- Wipes fat and bone dust off a running saw band, or off the tread of its wheel.
- Datum: the rubbed surface. An M5 screw with a 10 mm washer holds the piece, 22 mm back from it, on a flat steel support.
- Band: 16 mm wide, with teeth 3 mm deep along one edge that must not be touched. It runs at 17 m/s and moves back 0.3 mm under the cut. The screw stands 6.5 mm in from the band's plain edge. The wheel's tread is 14 mm wide, with a flange 1 mm beyond that edge.
- The piece should press in by about 0.2 mm and be moved up as it wears, with a spanner only.
- Cold, wet, greasy; near food.
- Five to a saw, 1,000 a year, plus spares.

This is a wearing part, so it should be cheap and quick to reset. It is a plain rectangle of food-grade NBR, 80 Shore A, which stands up to fat and does not scratch the band. A steel-rule die cuts outline and slot in one stroke from 6 mm strip. The die is cheap enough for a thousand a year.

The width is 11 mm, with the slot in the middle. The band's 16 mm less 3 mm of teeth would allow 13 mm, but that leaves no gap to the teeth: with 0.25 mm of side play on the screw and the band 0.3 mm back, they could run 0.55 mm onto the rubber and shave crumbs off it near food. At 11 mm the gap is 1 mm, and 0.45 mm at worst with the scraper square to the band. Its one screw also lets it turn, and 22 mm from the screw a turn of 1.2° uses up that 0.45 mm, so hold it square while tightening. The price is 1 mm of band left unwiped on either side of the rubber. The slot is 5.5 mm wide and lets the screw sit anywhere from 20 to 26 mm behind the nose. With the screw at 22 mm, a new scraper can move 4 mm forward as it wears and 2 mm back. The length of 34 mm leaves 5 mm of rubber behind the slot, so it does not tear open there.

The part in FreeCAD (millimetres):

```python
"""Scraper."""

import FreeCAD as App
import Part
from FreeCAD import Vector

CLEAR = {4: 4.5, 5: 5.5, 6: 6.6, 8: 9, 10: 11, 12: 13.5}
GUIDE_SET = 3
SCRAPER = (11, 34, 6)  # its width keeps the rubber 1 mm off the teeth
SCRAPER_SLOT = 23


width, length, thickness = SCRAPER
pad = Part.makeBox(width, length, thickness, Vector(-width / 2, 0, 0))

r = CLEAR[5] / 2
y0 = SCRAPER_SLOT - GUIDE_SET
y1 = SCRAPER_SLOT + GUIDE_SET
outline = Part.Wire([
    Part.LineSegment(Vector(r, y0, 0), Vector(r, y1, 0)).toShape(),
    Part.Arc(Vector(r, y1, 0), Vector(0, y1 + r, 0), Vector(-r, y1, 0)).toShape(),
    Part.LineSegment(Vector(-r, y1, 0), Vector(-r, y0, 0)).toShape(),
    Part.Arc(Vector(-r, y0, 0), Vector(0, y0 - r, 0), Vector(r, y0, 0)).toShape(),
])
slot = Part.Face(outline).extrude(Vector(0, 0, thickness))
pad = pad.cut(slot)

result = pad
Part.show(result)
```
